- Houses a small circuit board where three sensor leads end and a plug leaves. 200 a year, indoors.
- Board: 19 x 98 x 1.6 mm, with two holes 89 mm apart on its centre line, the first 5 mm from the end at the leads, for 2.2 mm tapping screws.
- Leads: three, each 2.5 mm thick, 3 mm apart, entering at one end. They must be held against pulling.
- Plug: M8 panel type, in an 8.2 mm hole at the other end.
- It stands on the 1.2 mm floor of a sheet trough beside a rail. Datum: the rail's back face and mid-length.
- Room: from 2 to 29 mm out from the rail, from 50 to 199 mm along it, and 17.5 mm high with its lid and screws. A moving arm passes just outside.
- Fixed from below through the floor at (22, 67) and (7, 177) mm, with 2.2 x 6.5 mm tapping screws.
- A lid 1.5 mm thick closes the top, with two more of these screws. A step under it, 19.5 x 60 x 1 mm, drops between the side walls and locates it.

A thin-walled box with posts and side openings, 200 a year, does not pay for a mould. It is printed in PA12 powder, which also holds tapping screws.

It is 23 x 132 x 14 mm with 1.5 mm walls. The inside is 20 mm wide, 0.5 mm clear of the board on each side, and the outside keeps away from the moving arm. The board stands on two posts that end 5.6 mm above the box's underside, with room for solder joints below.

Two pillars, 6.5 mm square, stand just beyond the board's ends and have 1.7 mm holes right through. Each takes a lid screw from above and a floor screw from below. These enter about 5 mm each, so they do not meet in the 14 mm.

The leads lie in a notch 8.7 mm wide in one end's rim. It is 2.1 mm deep for 2.5 mm leads, so closing the lid squeezes them by 0.4 mm at most. This does not hold them against pulling. The nearest lid screw is 12 mm to one side of the middle lead, and the 1.5 mm lid bends up between them. Taken as a strip 20 mm wide of PA12 (1700 MPa), it presses with 3 x 1700 x 5.6 / 12³ x 0.4 = 6.6 N when bent by the whole 0.4 mm, or about 2 N on each lead. So a cable tie, 2.5 mm wide and 1 mm thick, is drawn tight round the three leads just inside the notch, with its head below them. There are 10.5 mm for it between the end wall and the board. Drawn to 20 N, it presses the leads together with 2 x 20 = 40 N. At a friction of 0.3 on two sides, a lead that is pulled alone holds 0.3 x 2 x 40 = 24 N. With the tie the leads are at least 2.5 + 2 x 1 = 4.5 mm high, and cannot pass the 2.1 mm notch. They dip by about 1 mm inside it, which keeps the tie under the lid, and are drawn back until the tie meets the end wall before the lid goes on. The plug's hole is in the other end, 7.6 mm up.

The model, in CadQuery:

```python
"""Junction box.

The origin is the middle of its underside, on the trough's floor, 14.5 mm out from the rail's back
and 129 mm from the rail's mid-length. x points out from the rail, y along it and z up.
"""

import cadquery as cq

LEAD_D, LEAD_WAY = 2.5, 3
BOX_L = 132
BOX_W = 23
BOX_H = 14
BOX_WALL = 1.5
BOX_POST = 5.6
BOARD_Y = -5
BOARD_HOLES = (-44, 45)
LID_SCREWS, BOX_ENTRY = ((7.5, -62), (-7.5, 48)), -4.5
PLUG_Z, ENTRY_H = 7.6, LEAD_D - 0.4

board_screws = [(0, BOARD_Y + y) for y in BOARD_HOLES]

lid_posts = (
    cq.Workplane("XY", origin=(0, 0, BOX_WALL))
    .pushPoints(LID_SCREWS)
    .rect(6.5, 6.5)
    .extrude(BOX_H)
    .edges("|Z")
    .fillet(1)
)
cavity = (
    cq.Workplane("XY", origin=(0, 0, BOX_WALL))
    .rect(BOX_W - 2 * BOX_WALL, BOX_L - 2 * BOX_WALL)
    .extrude(BOX_H)
    .edges("|Z")
    .fillet(3 - BOX_WALL)
    .cut(lid_posts)
)
board_posts = cq.Workplane("XY").pushPoints(board_screws).circle(2.6).extrude(BOX_POST)
screw_holes = (
    cq.Workplane("XY")
    .pushPoints([*board_screws, *LID_SCREWS])
    .circle(1.7 / 2)
    .extrude(BOX_H)
)
entry = (
    cq.Workplane("XY", origin=(BOX_ENTRY, -BOX_L / 2, BOX_H))
    .rect(2 * LEAD_WAY + LEAD_D + 0.2, 2 * BOX_WALL)
    .extrude(-ENTRY_H)
)  # the lid presses on the leads here; a cable tie round them, just inside, takes their pull
plug_hole = (
    cq.Workplane("XZ", origin=(0, BOX_L / 2, PLUG_Z))
    .circle(8.2 / 2)
    .extrude(BOX_WALL)
)  # M8 panel plug, IEC 61076-2-104

result = (
    cq.Workplane("XY")
    .rect(BOX_W, BOX_L)
    .extrude(BOX_H)
    .edges("|Z")
    .fillet(3)
    .cut(cavity)
    .union(board_posts)
    .cut(screw_holes)
    .cut(entry)
    .cut(plug_hole)
)
```
